Design the removable right side of a plasma cleaner's cabinet. x runs right from the centre line, y back from the front face, z up from the bench; all in mm.

It covers y 18 to 592. The panels' side flanges end at x 228.3. The separate top cover's upper face is at z 729.5, and this side must hold that edge down. The base tray's underside is at z 19, and rubber feet 38 across stand below it at x 188. M4 nuts wait at y 581: two facing sideways at z 60 and 170, one facing up at x 216.

An interlock roller bears on the inner face at y 53, z 383, so that face must stand at x 228.5. Three tongues will be spot-welded inside, near the front. To remove the cover, the user slides it 25 back and then pulls it off sideways. The cabinet holds 120 V mains parts, and the cover is earthed through its three screws, so their heads need bare metal under them. It carries no load beyond handling. Outer width is limited to x 235.

A single hood over both sides and the top would have legs about 715 long on a back 460 wide, and the second leg would strike the ram of a press brake. So this side is its own piece, and it laps over the top.

It is 1.5 mm 5052 sheet, 574 long, laser cut, folded twice and powder coated. The coating is masked 11 across round each of the three fixing holes, on the outer face, so that the screw heads earth the cover. The upper flange reaches 22 in from the outer face and lies on the top cover, which therefore stays down until the side is off. The lower flange reaches 16 in and passes 1.5 under the base tray. It ends at x 214, 7 clear of the feet. Both flanges also stiffen the top and bottom edges; the upright edges, 715 long, stay plain.

The flat side puts its inner face at x 228.5, where the interlock needs it. The two side fixings are upright slots of 4.5 x 6.5 and the top one is a 5 mm hole, so the folds need not match the nuts exactly.

The part in CadQuery (millimetres):

```python
"""Right cover."""

import cadquery as cq

WIDE_HOLE = {4: 5}
CAB_W, CAB_D, PAN_TOP = 460, 610, 728
SKIN = 1.5
REVEAL = 18
COVER_LOW = 16
COVER_LIP = 16
COVER_LAP = 22
LAP_SCREW_X = 216
COVER_SCREW_Y = 581
COVER_SCREW_ZS = (60, 170)
COVER_SLOT = (4.5, 6.5)

x, low, top = CAB_W / 2, COVER_LOW, PAN_TOP + 2 * SKIN

# Sheet folded along y
cover = (
    cq.Workplane("XZ", origin=(0, REVEAL, 0))
    .polyline([
        (x - COVER_LAP, top),
        (x, top),
        (x, low),
        (x - COVER_LIP, low),
        (x - COVER_LIP, low + SKIN),
        (x - SKIN, low + SKIN),
        (x - SKIN, top - SKIN),
        (x - COVER_LAP, top - SKIN),
    ])
    .close()
    .extrude(-(CAB_D - 2 * REVEAL))
)
cover = cover.edges("|Y and >>X[-2]").fillet(SKIN)
cover = cover.edges("|Y and >X").fillet(2 * SKIN)

slots = (
    cq.Workplane("YZ", origin=(x, 0, 0))
    .pushPoints([(COVER_SCREW_Y, z) for z in COVER_SCREW_ZS])
    .slot2D(max(COVER_SLOT), min(COVER_SLOT), 90)
    .extrude(-SKIN)
)
lap_hole = (
    cq.Workplane("XY", origin=(LAP_SCREW_X, COVER_SCREW_Y, PAN_TOP + SKIN))
    .circle(WIDE_HOLE[4] / 2)
    .extrude(SKIN)
)

result = cover.cut(slots).cut(lap_hole)
```
